A linear motor's magnet rod is a stainless tube, 28 mm outside and 26 mm inside. This piece closes its front end and passes the motor's thrust to the frame. Lengths run from the piece's front face.

- An M10 screw enters the front face on the axis, 13.4 mm deep, and is tightened to 15 N·m. The piece must be held against turning meanwhile.
- A flat disc spring, 20 mm across, presses on the front face.
- From 10 mm back, a sliding seal needs the full 28 mm round.
- The first steel disc of the magnet stack, 25.7 mm across, rests against the inner end at 24 mm.
- The piece must not lead magnetic flux away from the stack.
- Thrust is 585 N in both directions.
- Chips and splashes reach it. 150 are needed a year.

Stainless 304 is practically non-magnetic, resists the splashes and welds to a stainless tube. The piece is turned from bar, then two flats are milled.

The 28 mm head is 12 mm long. Its flats, 24 mm apart, take a spanner, so the tightening torque stays out of the tube joint. They end at 9 mm, before the seal's 10 mm limit.

Behind the head, a 25.8 mm spigot enters the tube with 0.1 mm a side and reaches the stack at 24 mm. A laser seam joins head and tube; it lies at 12 mm, in the seal's path, so it is polished flush with the 28 mm round. Through the full 1 mm wall it would carry 585 / (π × 27 × 1) = 7 MPa, so even a shallow seam has ample reserve.

The M10 thread is 16 mm deep, more than the screw needs. Its 8.5 mm tap drill runs at full width to 20.5 mm, where the program draws a flat end. A usual 118° point goes 4.25 / tan 59° = 2.6 mm deeper and leaves 0.9 mm of solid metal on the axis, which still keeps the magnet chamber closed.

CAD program (build123d, mm):

```python
"""Rod end."""

from build123d import *

PITCH = {2.5: 0.45, 3: 0.5, 5: 0.8, 6: 1.0, 10: 1.5}  # ISO metric coarse
EDGE = 0.5  # chamfer on outer edges, spigots and bores
MOUTH = 0.3  # chamfer on tapped and reamed holes
RUN_OUT = 3  # pitches of tap drill under a blind thread
ROD_D = 28
ROD_END_HEAD, ROD_END_SPIGOT, ROD_END_D, ROD_END_CHAMFER = 12, 12, 25.8, 1
ROD_AF, ROD_FLAT_LENGTH, ROD_THREAD, ROD_THREAD_DEPTH = 24, 9, 10, 16
ON_Z = (Align.CENTER, Align.CENTER, Align.MIN)
UNDER_Z = (Align.CENTER, Align.CENTER, Align.MAX)
Z_AXIS = Vector(0, 0, 1)


def facing(way, points):
    """Places for holes that enter at these points, in faces that look this way."""
    return Locations(*[Plane(origin=p, z_dir=way).location for p in points])


def chamfered_hole(d, depth, lead=MOUTH):
    Cylinder(d / 2, depth, align=UNDER_Z, mode=Mode.SUBTRACT)
    Cone(d / 2, d / 2 + lead, lead, align=UNDER_Z, mode=Mode.SUBTRACT)


def plain_hole(d, depth):
    Cylinder(d / 2, depth, align=UNDER_Z, mode=Mode.SUBTRACT)


def tapped_hole(d, depth):
    chamfered_hole(d, depth)
    plain_hole(d - PITCH[d], depth + RUN_OUT * PITCH[d])


def turned(points):
    """A solid of revolution about z, from (diameter, z) points."""
    with BuildSketch(Plane.XZ) as section:
        Polygon(*[(d / 2, z) for d, z in points], align=None)
    revolve(section.sketch, Axis.Z)


def closure_section(head, spigot):
    """(diameter, z) points of a piece that closes the tube, from its outer face."""
    length = head + spigot
    return [(0, 0), (ROD_D - 2 * ROD_END_CHAMFER, 0), (ROD_D, ROD_END_CHAMFER), (ROD_D, head), (ROD_END_D, head),
            (ROD_END_D, length - EDGE), (ROD_END_D - 2 * EDGE, length), (0, length)]


with BuildPart() as end:
    turned(closure_section(ROD_END_HEAD, ROD_END_SPIGOT))
    with facing(-Z_AXIS, [(0, 0, 0)]):
        tapped_hole(ROD_THREAD, ROD_THREAD_DEPTH)
    with GridLocations(ROD_AF + ROD_D, 0, 2, 1):
        Box(ROD_D, ROD_D, ROD_FLAT_LENGTH, align=ON_Z, mode=Mode.SUBTRACT)

result = end.part
```
